This part joins a grater's motor to its screw-on head. Distances run forward from the motor shaft's shoulder.

- The shaft end is 19 × 40 mm with a 6 × 6 × 32 key.
- A fixed plate with a 42 mm hole stands at 32.5 to 35.5. The plastic basin's floor, with a 38 mm hole, follows to 40.5.
- A flat rubber disc, 3 mm thick with a 29.5 mm bore, must turn with your part, its back face at 43, to keep juice out of that hole.
- The head's flat back sits at 60. It has an M16 × 2 right-hand thread 32 mm deep.

Seen from the head, it turns anticlockwise at 1,420 rpm. Stall torque is 6.5 N m and the operator pushes back with 40 N. The head is 304 stainless, weighs 1.7 kg and comes off for washing, so the user must be able to hold your part still from behind the plate. Coconut juice wets the front half. 1,500 a year.

Juice and food contact call for stainless, so I turn it from 304. The body is 32 mm in diameter, which leaves 3 mm all round in the basin's hole, and 59 mm long.

The 19 mm bore is reamed H7 and 39 mm deep. The shaft end meets its flat floor 1 mm before the shoulder would touch, so the 40 N push goes straight into the shaft. The keyway runs out into an undercut of 26.5 mm. At stall the key carries 6.5 N m / 9.5 mm = 680 N. Two M6 set screws opposite it only stop the spindle from pulling off.

In front, an M16 stud 28 mm long has a 13 mm relief at the shoulder, so the head seats flat. Cutting drag tightens this right-hand thread. Head and stud are both 304, which can gall, so the thread goes together on food-grade paste, renewed after washing.

The disc stretches into a groove 30.5 mm in diameter, cut in solid metal ahead of the bore. Flats 27 mm across and 16 long, at the motor end, take a spanner behind the plate.

The model, in CadQuery:

```python
"""Spindle. Its motor end is at z = 0, 1 mm ahead of the motor shaft's shoulder, and z runs forward.

Names ending in _X are places along the machine, where x runs backward and the shoulder is at MOTOR_X.
"""

import cadquery as cq

TOP = 305
PLATE_T = 3
SHAFT_D = 19
SHAFT_L = 40
KEY_W = 6
MOTOR_X = -120
BASIN_SHEET = 5  # thickness allowed for the basin's floor
BRACKET_X = -TOP / 2 - PLATE_T
HEAD_X = -180
STUD_D = 16
STUD_L = 28
SPINDLE_D, SPINDLE_X, RELIEF_D, RELIEF_W = 32, MOTOR_X - 1, 13, 4
KEYWAY_TO, UNDERCUT_D, UNDERCUT_W = SHAFT_D / 2 + 2.8, 26.5, 4  # DIN 6885 hub keyway, run out into an undercut
FLATS = 27
FLATS_L = 16
SET_D = 6
SET_AT = (9, 22)
SLINGER_T = 3
GROOVE_D = 30.5
SLINGER_GAP = 2.5  # it covers the basin's hole from inside, and throws the juice back into the basin
SLINGER_AT = SPINDLE_X - BRACKET_X + BASIN_SHEET + SLINGER_GAP
SPINDLE_L, BORE_DEPTH = SPINDLE_X - HEAD_X, SHAFT_L + SPINDLE_X - MOTOR_X
CHAMFER = 0.5

spindle = cq.Workplane("XY").circle(SPINDLE_D / 2).extrude(SPINDLE_L).edges("%CIRCLE").chamfer(CHAMFER)

# groove for the slinger
groove = cq.Workplane("XY", origin=(0, 0, SLINGER_AT)).circle(SPINDLE_D).circle(GROOVE_D / 2).extrude(SLINGER_T)
flats = (
    cq.Workplane("XY")
    .rarray(1, FLATS + SPINDLE_D, 1, 2)
    .rect(SPINDLE_D, SPINDLE_D)
    .extrude(FLATS_L)
)
spindle = spindle.cut(groove).cut(flats)

spindle = (
    spindle.faces(">Z").workplane(origin=(0, 0, 0)).circle(RELIEF_D / 2).extrude(RELIEF_W)
    .faces(">Z").workplane(origin=(0, 0, 0)).circle(STUD_D / 2).extrude(STUD_L - RELIEF_W)
    .faces(">Z").edges().chamfer((STUD_D - RELIEF_D) / 2)
)

# reamed H7 for the IEC 19 mm shaft end
spindle = (
    spindle.faces("<Z").workplane(origin=(0, 0, 0))
    .cskHole(SHAFT_D, SHAFT_D + 2 * CHAMFER, 90, BORE_DEPTH)
)

undercut = (
    cq.Workplane("XY", origin=(0, 0, BORE_DEPTH - UNDERCUT_W))
    .circle(UNDERCUT_D / 2)
    .extrude(UNDERCUT_W)
)
keyway = (
    cq.Workplane("XY")
    .rect(KEYWAY_TO, KEY_W, centered=(False, True))
    .extrude(BORE_DEPTH - UNDERCUT_W)
)
set_screws = (
    cq.Workplane("YZ")
    .pushPoints([(0, z) for z in SET_AT])
    .circle(SET_D / 2)
    .extrude(-SPINDLE_D)
)

result = spindle.cut(undercut).cut(keyway).cut(set_screws)
```
